At each arm's end of a toy quadcopter this piece holds motor, gears and rotor in line. Take x outward from the rotor's axis and heights from the arm's centre line. The arm, a 4 mm square carbon tube carrying two 1 mm leads, ends at x = −32 mm. The motor, 12 mm across with 10 mm flats and 25 mm long, stands at x = −17.25 mm with its face at −5.5 mm and a 5.5 mm pinion below. The 30.5 mm gear spans −14 to −9.2 mm and goes in from below. Two bushes, 6 mm across and 4 mm long, have outer ends at −8.5 and +16 mm. A foot's two tenons, 6.4 × 2.2 mm, enter from −15 mm at x = −5, y = ±18.8 mm and hook over −6 mm. A cover's 1.4 mm screw comes from below at x = −31 mm. Loads: 24 N up from the foot, 1.7 N lift, 25 mN m. 240,000 a year.

Gear centres and bushes must stay true under a hard landing, so all the seats belong in one stiff moulding, of glass-filled nylon.

A skirt 1.2 mm thick surrounds gear and pinion, about 1.5 mm clear of the teeth and open below for fitting. Three spokes and a 1.3 mm web tie it and the motor holder to a slim tower. The tower is 6.4 mm across, with 8.6 mm collars round the bushes.

The motor sits 15.5 mm deep between six crush ribs, because a drafted seat alone wouldn't grip. Windows on both sides let its heat out.

The arm's seat is 13 mm deep, also ribbed, beside the tube's corners where it won't split. The foot's load there makes 24 × 45 = 1,080 N mm, a couple of about 83 N. An open trough 3 mm wide leads the wires into the tube. The screw's boss is blind, so its tip can't reach them. Bosses on the skirt hold the foot's tenons.

The part in FreeCAD (millimetres):

```python
"""Pod. x runs outward from the rotor's axis; z is counted from the floor under the foot, 66 below the arm's centre line."""

import math
import FreeCAD as App
import Part
from FreeCAD import Vector

ROTOR_R = 180                                   # centre to each rotor shaft
ARM_Z = 66
WALL = 1.2
DRAFT = 1
ARM = 4
ARM_WALL = 0.5
ARM_TO = 148
ARM_PLAY = 0.12
RIB_D, RIB_GRIP = 0.9, 0.05                     # straight crush ribs grip arms and motors in their drafted seats
ARM_RIB_D, ARM_RIB_V, SIDE_RIB_GRIP = 0.5, 1.4, 0.03        # those on the arms, two to a face
ARM_BOTTOM = ARM_Z - ARM / 2
SCREW_PILOT = 1.1
SCREW_BOSS = 3.4
POD_SCREW_R = 149
SOCKET = ARM + 2 * WALL
FRAME_BOTTOM, FRAME_TOP = ARM_Z - SOCKET / 2, ARM_Z + SOCKET / 2
WIRE_WAY = ARM - 2 * ARM_WALL
MODULE = 0.4
GEAR_TEETH = 75
PINION_TEETH = 11
MOTOR_X = -MODULE * (GEAR_TEETH + PINION_TEETH) / 2 - 0.05      # the teeth mesh with the centres 0.1 off either way
GEAR_Z = 52
MOTOR_D = 12
MOTOR_FLATS = 10
MOTOR_Z = 60.5
HUB_H = 5.1
BUSH_D, BUSH_L, BUSH_PROUD, SHIM_T, END_PLAY = 6, 4, 0.2, 0.1, 0.3        # sintered bush 3 x 6 x 4 and shim DIN 988
LOWER_BUSH_Z, PROP_Z = GEAR_Z + HUB_H + SHIM_T + END_PLAY, 82
GUARD_R, GUARD_LOBE_R, GUARD_BOTTOM, GUARD_TOP, SPOKE_W, SPOKE_Z = 18, 5.5, 51, 60, 1.6, 58
TOWER_D, TOWER_BORE, COLLAR_D, COLLAR_H, TOWER_WEB = 6.4, 3.8, 8.6, 4.8, 1.3
TOWER_BOTTOM, TOWER_TOP = LOWER_BUSH_Z + BUSH_PROUD, PROP_Z - BUSH_PROUD
HOLDER_BOTTOM, HOLDER_TOP, PINION_HOLE = 59, 76, 6
HOLDER_PLAY, RIB_X, RIB_TOP = 0.12, 2.2, 71.5
HOLDER_VENT_X, HOLDER_VENT_V, HOLDER_VENT_TOP = 4.3, (1.3, 4), 70.5       # the can shows through a window on each side of the web
POD_SOCKET_END, POD_BOSS_Z, POD_PILOT_TOP, POD_SLOT_X = -45, 57.6, 62.4, ARM_TO - ROTOR_R
TENON_X = -5
TENON_V = 18.8
TENON_L = 6.4
TENON_T = 2.2
TENON_PLAY = 0.06


def tan(degrees):
    return math.tan(math.radians(degrees))


def polar(r, degrees):
    return r * math.cos(math.radians(degrees)), r * math.sin(math.radians(degrees))


def polygon(points):
    """A closed wire through the points."""
    corners = [Vector(*p) for p in points]
    return Part.makePolygon(corners + corners[:1])


def face_of(points):
    """A flat polygon."""
    return Part.Face(polygon(points))


def loft(*wires):
    return Part.makeLoft(list(wires), True, True)


def pin(d, z0, z1, at=(0, 0), draft=0):
    """An upright pin, d across at z0, that narrows toward z1."""
    base, way, h = Vector(*at, z0), Vector(0, 0, math.copysign(1, z1 - z0)), abs(z1 - z0)
    if draft:
        return Part.makeCone(d / 2, d / 2 - h * tan(draft), h, base, way)
    return Part.makeCylinder(d / 2, h, base, way)


def rectangle(length, width, z, x=0, y=0):
    a, b = length / 2, width / 2
    return polygon([(x - a, y - b, z), (x + a, y - b, z), (x + a, y + b, z), (x - a, y + b, z)])


def tapered_box(length, width, z0, z1, taper, x=0, y=0):
    """A block, length by width at z0, that narrows toward z1."""
    less = 2 * abs(z1 - z0) * tan(taper)
    return loft(rectangle(length, width, z0, x, y), rectangle(length - less, width - less, z1, x, y))


def rounded_rectangle(length, width, r, z, x=0):
    a, b, k = length / 2, width / 2, r * (1 - math.sqrt(0.5))

    def at(u, v):
        return Vector(x + u, v, z)

    return Part.Wire([
        Part.makeLine(at(r - a, -b), at(a - r, -b)), Part.Arc(at(a - r, -b), at(a - k, k - b), at(a, r - b)).toShape(),
        Part.makeLine(at(a, r - b), at(a, b - r)), Part.Arc(at(a, b - r), at(a - k, b - k), at(a - r, b)).toShape(),
        Part.makeLine(at(a - r, b), at(r - a, b)), Part.Arc(at(r - a, b), at(k - a, b - k), at(-a, b - r)).toShape(),
        Part.makeLine(at(-a, b - r), at(-a, r - b)), Part.Arc(at(-a, r - b), at(k - a, k - b), at(r - a, -b)).toShape()])


def flatted(d, flats, z=0, x=0):
    """A circle with two flats that face y."""
    r, v = d / 2, flats / 2
    u = math.sqrt(r ** 2 - v ** 2)
    a, b, c, e = Vector(x + u, -v, z), Vector(x + u, v, z), Vector(x - u, v, z), Vector(x - u, -v, z)
    return Part.Wire([Part.Arc(a, Vector(x + r, 0, z), b).toShape(), Part.makeLine(b, c),
                      Part.Arc(c, Vector(x - r, 0, z), e).toShape(), Part.makeLine(e, a)])


def flatted_block(d, flats, z0, z1, taper, x=0):
    """A flatted circle at z0, drawn out to z1 and narrower there."""
    less = 2 * abs(z1 - z0) * tan(taper)
    return loft(flatted(d, flats, z0, x), flatted(d - less, flats - less, z1, x))


def socket_outline(x, half=SOCKET / 2):
    """Outside of the pod's arm socket, drafted both ways from the arm's middle."""
    lean = half * tan(DRAFT)
    return face_of([(x, half, ARM_Z), (x, half - lean, ARM_Z + half), (x, lean - half, ARM_Z + half),
                    (x, -half, ARM_Z), (x, lean - half, ARM_Z - half), (x, half - lean, ARM_Z - half)])


def square_way(*rows):
    """A square opening along the arm, through rows of x and half width."""
    return loft(*[polygon([(x, -h, ARM_Z - h), (x, h, ARM_Z - h), (x, h, ARM_Z + h), (x, -h, ARM_Z + h)]) for x, h in rows])


def arm_seat(end, mouth):
    """The room for an arm that is pressed home on the floor at x = end: drafted, with a lead-in at its mouth.
    Its eight crush ribs bear beside the tube's corners, since a wall that is pressed in its middle splits along the fibres."""
    way, half = math.copysign(1, mouth - end), (ARM + ARM_PLAY) / 2
    rib, side_rib = ((ARM + ARM_RIB_D) / 2 - grip for grip in (RIB_GRIP, SIDE_RIB_GRIP))
    wide = half + abs(mouth - end) * tan(0.55)
    ribs = [Part.makeCylinder(ARM_RIB_D / 2, abs(mouth - end), Vector(end, y, ARM_Z + z), Vector(way, 0, 0))
            for s in (1, -1) for v in (ARM_RIB_V, -ARM_RIB_V) for y, z in ((s * side_rib, v), (v, s * rib))]
    return square_way((end, half), (mouth, wide)).cut(ribs).fuse(square_way((mouth - way * 1.2, ARM / 2 - 0.1), (mouth, wide + 0.15)))


def guard_outline(inset, z):
    """The teardrop round gear and pinion."""
    big, small = GUARD_R - inset, GUARD_LOBE_R - inset
    turn = math.degrees(math.acos((big - small) / MOTOR_X))

    def on_big(a):
        return Vector(*polar(big, a), z)

    def on_small(a):
        return Vector(*polar(small, a), z) + Vector(MOTOR_X, 0, 0)

    return Part.Wire([Part.Arc(on_big(-turn), on_big(0), on_big(turn)).toShape(), Part.makeLine(on_big(turn), on_small(turn)),
                      Part.Arc(on_small(turn), on_small(180), on_small(-turn)).toShape(), Part.makeLine(on_small(-turn), on_big(-turn))])


def holder_windows():
    length, width = 3.6, HOLDER_VENT_V[1] - HOLDER_VENT_V[0]
    return [tapered_box(length, width, HOLDER_BOTTOM, HOLDER_VENT_TOP, DRAFT, MOTOR_X + HOLDER_VENT_X + length / 2, s * sum(HOLDER_VENT_V) / 2)
            for s in (1, -1)]


lean, screw_x = (GUARD_TOP - GUARD_BOTTOM) * tan(0.8), POD_SCREW_R - ROTOR_R
holder_x = MOTOR_X - MOTOR_D / 2 - WALL

# Gear guard, with a boss for each leg of the foot
pod = loft(guard_outline(lean, GUARD_BOTTOM), guard_outline(0, GUARD_TOP))
boss_l, boss_w = TENON_L + 2.6, 2 * TENON_V + TENON_T + 2.6
pod = pod.fuse(loft(rounded_rectangle(boss_l, boss_w, 1.2, GUARD_TOP, TENON_X),
                    rounded_rectangle(boss_l - 2 * lean, boss_w - 2 * lean, 1.2 - lean, GUARD_BOTTOM, TENON_X))).removeSplitter()
pod = pod.cut(loft(guard_outline(WALL, GUARD_BOTTOM), guard_outline(WALL + lean, GUARD_TOP)))
pod = pod.cut([tapered_box(TENON_L + 2 * TENON_PLAY, TENON_T + 2 * TENON_PLAY + 0.07, GUARD_BOTTOM, GUARD_TOP, 0.6, TENON_X, y)
               for y in (TENON_V, -TENON_V)])

# Three spokes and the shaft tower
side = face_of([(x, SPOKE_W, z) for x, z in (
    (3, SPOKE_Z), (GUARD_R - WALL + 0.3, SPOKE_Z), (GUARD_R - WALL + 0.3, GUARD_TOP), (9, GUARD_TOP), (3, GUARD_TOP + 1.8))])
half, thin = SPOKE_W / 2, SPOKE_W / 2 - 0.1
across = face_of([(0, -thin, SPOKE_Z), (0, thin, SPOKE_Z), (0, half, GUARD_TOP), (0, thin, GUARD_TOP + 2), (0, -thin, GUARD_TOP + 2), (0, -half, GUARD_TOP)])
spoke = side.extrude(Vector(0, -2 * SPOKE_W, 0)).common(across.extrude(Vector(GUARD_R, 0, 0)))
pod = pod.fuse([spoke.rotated(Vector(0, 0, 0), Vector(0, 0, 1), angle) for angle in (-90, 0, 90)]).removeSplitter()
pod = pod.fuse([pin(TOWER_D, TOWER_BOTTOM, TOWER_TOP), pin(COLLAR_D, TOWER_TOP - COLLAR_H, TOWER_TOP, draft=DRAFT),
                pin(COLLAR_D, GUARD_TOP, TOWER_BOTTOM, draft=DRAFT), pin(COLLAR_D, GUARD_TOP, TOWER_BOTTOM + COLLAR_H, draft=DRAFT)]).removeSplitter()

# Motor holder, and the web that ties it to the tower
holder = MOTOR_D + 2 * WALL + 0.2, MOTOR_FLATS + 2 * WALL + 0.2
pod = pod.fuse(flatted_block(*holder, GUARD_TOP, HOLDER_TOP, 0.7, MOTOR_X)).removeSplitter()
pod = pod.fuse(flatted_block(*holder, GUARD_TOP, HOLDER_BOTTOM, 2 * DRAFT, MOTOR_X)).removeSplitter()
half, top = TOWER_WEB / 2, TOWER_WEB / 2 - 0.17
web = face_of([(0, -top, HOLDER_BOTTOM + 0.2), (0, top, HOLDER_BOTTOM + 0.2), (0, half, GUARD_TOP),
               (0, top, HOLDER_TOP - 0.5), (0, -top, HOLDER_TOP - 0.5), (0, -half, GUARD_TOP)])
pod = pod.fuse(web.extrude(Vector(MOTOR_X, 0, 0))).removeSplitter()

# Arm socket, with the blind boss for the cover's screw
pod = pod.fuse(socket_outline(POD_SOCKET_END).extrude(Vector(MOTOR_X - POD_SOCKET_END, 0, 0))).removeSplitter()
pod = pod.fuse(pin(SCREW_BOSS + 0.2, FRAME_BOTTOM, POD_BOSS_Z, (screw_x, 0), DRAFT)).removeSplitter()
pod = pod.cut(flatted_block(MOTOR_D + HOLDER_PLAY, MOTOR_FLATS + HOLDER_PLAY, MOTOR_Z, HOLDER_TOP, -0.6, MOTOR_X))
pod = pod.cut(tapered_box(MOTOR_D + HOLDER_PLAY + 0.08, 2 * RIB_D, MOTOR_Z, HOLDER_TOP, -0.6, MOTOR_X)).removeSplitter()
on_ends, on_flats = ((size + RIB_D) / 2 - RIB_GRIP for size in (MOTOR_D, MOTOR_FLATS))
for at in [(MOTOR_X + s * x, s * y) for s in (1, -1) for x, y in ((on_ends, 0), (RIB_X, on_flats), (-RIB_X, on_flats))]:
    pod = pod.fuse([pin(RIB_D, MOTOR_Z, RIB_TOP, at), pin(RIB_D, RIB_TOP, RIB_TOP + 1.5, at, 14)]).removeSplitter()
pod = pod.cut([pin(PINION_HOLE, HOLDER_BOTTOM, MOTOR_Z, (MOTOR_X, 0), DRAFT), arm_seat(POD_SLOT_X, POD_SOCKET_END),
               pin(SCREW_PILOT + 0.07, POD_BOSS_Z, POD_PILOT_TOP, (screw_x, 0), 0.55), *holder_windows()])

# An open trough, as wide as the arm's bore and longer than a crimp contact, leads into the arm
trough = holder_x - 0.2 - POD_SLOT_X
pod = pod.cut(tapered_box(trough, WIRE_WAY, ARM_BOTTOM + ARM_WALL, FRAME_TOP, -DRAFT, POD_SLOT_X + trough / 2))

# Seats for the bushes, each with a lead-in
seat, bore, low, high = BUSH_D / 2, TOWER_BORE / 2, LOWER_BUSH_Z + BUSH_L, PROP_Z - BUSH_L
mouth, tight = seat, seat - 0.04
seats = face_of([(x, 0, z) for x, z in (
    (0, TOWER_BOTTOM), (seat + 0.3, TOWER_BOTTOM), (mouth, TOWER_BOTTOM + 0.3), (tight, low), (bore, low), (bore + 0.16, high), (tight, high),
    (mouth, TOWER_TOP - 0.3), (seat + 0.3, TOWER_TOP), (0, TOWER_TOP))])
pod = pod.cut(seats.revolve(Vector(0, 0, 0), Vector(0, 0, 1), 360))

result = pod.removeSplitter()
Part.show(result)
```
